- Joins a connecting rod to a forked lever inside a robot's chassis. It goes in last, by hand, from one side only.
- Datum: the fork's outer face. Two cheeks, each 10 mm thick with a 20 mm hole, stand 22 mm apart. Between them the rod turns on a dry-lined bush, 20 mm bore and 20 mm long.
- The pin must not turn in the cheeks. The outer cheek has an M6 thread 22 mm from the pin's axis.
- The way in is a port in the chassis wall: radius 16 mm round the pin's axis and 10 mm round the M6 thread's, joined by straight sides.
- Load: 12 kN across the pin at each lift.
- It must come out again for repair, with nothing to push on from behind.
- 300 a year.

Nobody can reach the far side, so a circlip or nut there is out. The head does the holding: a 4 mm flag runs from a 13 mm radius round the pin to 7 mm round an M6 screw, which stops it turning and sliding. The flag clears the port by 3 mm all round.

The shank is 19.96 mm, a sliding fit by hand, and reaches 4 mm past the inner cheek with a 1.5 mm chamfer to find the holes. An M8 thread in the head takes a handle for fitting or a puller for removal.

The 12 kN bend the pin between the cheeks with about 66 N m, or 84 MPa. That is light for 42CrMo4; the steel is chosen because it can be induction hardened and ground for the dry bush. The piece is turned with a wide head, from which the flag is milled.

The model, in CadQuery:

```python
"""Rod pin. Slides in by hand, for it is fitted inside the chassis. A screw through its flag holds it, and its head is tapped for a handle or puller."""

import math
import cadquery as cq


def sin(degrees):
    return math.sin(math.radians(degrees))


def cos(degrees):
    return math.cos(math.radians(degrees))


def tan(degrees):
    return math.tan(math.radians(degrees))


def polar(radius, angle, about=(0, 0)):
    return (about[0] + radius * cos(angle), about[1] + radius * sin(angle))


def bearing_of(start, end):
    return math.degrees(math.atan2(end[1] - start[1], end[0] - start[0]))


CLEAR = {3: 3.4, 4: 4.5, 5: 5.5, 6: 6.6, 8: 9, 10: 11, 12: 13.5}  # ISO 273 clearance holes
PITCH = {3: 0.5, 4: 0.7, 5: 0.8, 6: 1, 8: 1.25, 10: 1.5, 12: 1.75}
TAP_DRILL, TAP_ROOM = {3: 2.5, 4: 3.3, 5: 4.2, 6: 5, 8: 6.8, 10: 8.5, 12: 10.2}, 3  # pitches drilled past a blind thread
RUNNING = 0.04
LEVER_T = 10
CLEVIS_GAP = 22
PIN_D = 20
PIN_HEAD = (26, 4)
KEEPER_AT = (0, 22)
KEEPER_R = 7
PULLER_THREAD = (8, 12)
CLEVIS_W = CLEVIS_GAP + 2 * LEVER_T


def blind_thread(d, depth, z):
    """A thread up into a face at z, with the tap drill's hole and point beyond it."""
    core, drilled = TAP_DRILL[d] / 2, depth + TAP_ROOM * PITCH[d]
    return turn((0, z), (d / 2, z), (d / 2, z + depth), (core, z + depth), (core, z + drilled), (0, z + drilled + core / tan(59)))


def turn(*profile):
    """Revolves a half section of (radius, z) about z."""
    return cq.Workplane("XZ").polyline(profile).close().revolve(360, (0, 0), (0, 1))


def arm(start, start_r, end, end_r):
    """Two round ends joined by their tangents."""
    bearing = bearing_of(start, end)
    side = math.degrees(math.acos((start_r - end_r) / math.dist(start, end)))
    left, right = bearing + side, bearing - side
    return (
        cq.Workplane("XY")
        .moveTo(*polar(start_r, right, start))
        .lineTo(*polar(end_r, right, end))
        .threePointArc(polar(end_r, bearing, end), polar(end_r, left, end))
        .lineTo(*polar(start_r, left, start))
        .threePointArc(polar(start_r, bearing + 180, start), polar(start_r, right, start))
        .close()
    )


r, head_t, end = (PIN_D - RUNNING) / 2, PIN_HEAD[1], CLEVIS_W + 4
pin = turn((0, 0), (r, 0), (r, end - 1.5), (r - 1.5, end), (0, end))
pin = pin.union(arm((0, 0), PIN_HEAD[0] / 2, KEEPER_AT, KEEPER_R).extrude(-head_t))
pin = pin.cut(cq.Workplane("XY").center(*KEEPER_AT).circle(CLEAR[6] / 2).extrude(-head_t))
pin = pin.cut(blind_thread(*PULLER_THREAD, -head_t))

result = pin
```
